We need a closing plate for the underside of a robot arm's base, 600 a year. It keeps dust, splashed water and fingers away from the wiring, as the arm is IP54, and lies between the base and the bench.

Take the bench surface as zero. The base has a round recess 137.6 mm across and 2 mm deep. Its floor is a ledge 2 mm wide round the base's opening. Four bosses, 23 mm across, end at the recess floor on a 120 mm circle, at 45 degrees to the cable inlet. An M6 bench bolt passes through each and clamps with up to 9 kN, straight through your plate. On the same four radii, on a 102 mm circle, the base has M2.5 threads, 7 mm deep. Nothing may stand below the bench surface. Indoor use, 0 to 40 °C.

The plate is part of the bolted joint, so it has to fill the recess depth and be flat: 2 mm sheet does both. I laser-cut it from 5052-H32, which needs no tool at 600 a year.

The disc is 137 mm across and leaves 0.3 mm all round in the recess. The bolt holes are 7 mm, so the base alone places the bolts, and 5 mm of metal remains to the rim. Under a boss, less the holes and its part beyond the rim, the clamping pressure is about 9,000 / 335 = 27 MPa, which this sheet carries easily.

Four M2.5 countersunk screws hold the plate while the arm is off the bench. Their countersinks are 5.9 mm across and 1.5 deep, which leaves a 0.5 mm land and puts the heads 0.15 under the surface. Between countersink and bolt hole there are 2.5 mm.

Bare metal on a 2 mm ledge would let water in, and so would the bolt holes. The plate is therefore bedded in a thin film of flange sealant, on the ledge and on the faces of the bosses. The screws go in while it is wet and press it thin.

CAD program (build123d, mm):

```python
"""Foot plate. Closes the base from below"""

import functools
from collections import namedtuple
from build123d import *

CLEAR = {2: 2.4, 2.5: 2.9, 3: 3.4, 6: 6.6}
SUNK_HEAD, SINK = 2.24, 0.15  # ISO 10642 head in diameters, and how far it lies under the face
EDGE = 0.3
FOOT_T = 2
FOOT_PCD = 120
FOOT_SCREW_PCD = 102
FOOT_PLATE_D = 137
FOOT_HOLE_D = 7
FLIP = Rot(180, 0, 0)


def bolt_circle(pcd, count, z, start=0):
    """Places round the axis, looking up."""
    return [Rot(0, 0, start + 360 * k / count) * Pos(pcd / 2, 0, z) for k in range(count)]


def flipped(spots):
    return [spot * FLIP for spot in spots]


def outline(profile):
    """A turned profile of (diameter, z) or (diameter, z, chamfer) as points (radius, z)."""
    corners, points = [Vector(p[0] / 2, p[1]) for p in profile], []
    for k, (p, here) in enumerate(zip(profile, corners)):
        sides = (corners[k - 1], corners[(k + 1) % len(corners)])
        points += [here + (side - here).normalized() * p[2] for side in sides] if len(p) > 2 else [here]
    return [(p.X, p.Y) for p in points]


def half_section(profile):
    with BuildSketch(Plane.XZ) as section:
        with BuildLine():
            Polyline(*outline(profile), close=True)
        make_face()
    return section.sketch


Drilling = namedtuple("Drilling", "spot d depth sink tap tap_depth pitch kind", defaults=(0, 0, 0, 0, "drill"))  # it runs toward the spot's -z


def countersunk(spots, m, depth):
    return [Drilling(spot, CLEAR[m], depth, sink=round(SUNK_HEAD * m + 2 * SINK, 2)) for spot in spots]


def pilot_drill(d):
    return round(d, 1) - 0.2


@functools.cache
def hole_shape(d, depth, sink, tap, tap_depth, pitch, kind):
    if tap:
        wall = [(tap, 1), (tap, -tap_depth), (d, -tap_depth), (d, -depth)]
    elif sink:
        wall = [(sink + 2, 1), (d, (d - sink) / 2), (d, -depth)]
    elif kind == "ream":
        wall = [(d + 2 * EDGE, 1), (d + 2 * EDGE, 0), (d, -EDGE), (d, -depth), (pilot_drill(d), -depth), (pilot_drill(d), -depth - 0.6)]
    elif kind == "chamfer":
        wall = [(d + 2 * EDGE, 1), (d + 2 * EDGE, 0), (d, -depth)]
    else:
        wall = [(d, 1), (d, -depth)]
    point = 0 if kind in ("flat", "chamfer") else 0.3 * wall[-1][0]
    with BuildPart() as shape:
        revolve(half_section([(0, 1), *wall, (0, wall[-1][1] - point)]), Axis.Z)
    return shape.part


def holes(drillings):
    return [hole.spot * hole_shape(*hole[1:]) for hole in drillings]


def foot_spots(pcd, z):
    return bolt_circle(pcd, 4, z, 45)


def foot_plate_holes():
    return countersunk(flipped(foot_spots(FOOT_SCREW_PCD, 0)), 2.5, 3)


with BuildPart() as plate:
    with BuildSketch():
        Circle(FOOT_PLATE_D / 2)
        with Locations(*foot_spots(FOOT_PCD, 0)):
            Circle(FOOT_HOLE_D / 2, mode=Mode.SUBTRACT)
    extrude(amount=FOOT_T)
    add(holes(foot_plate_holes()), mode=Mode.SUBTRACT)

result = plate.part
```
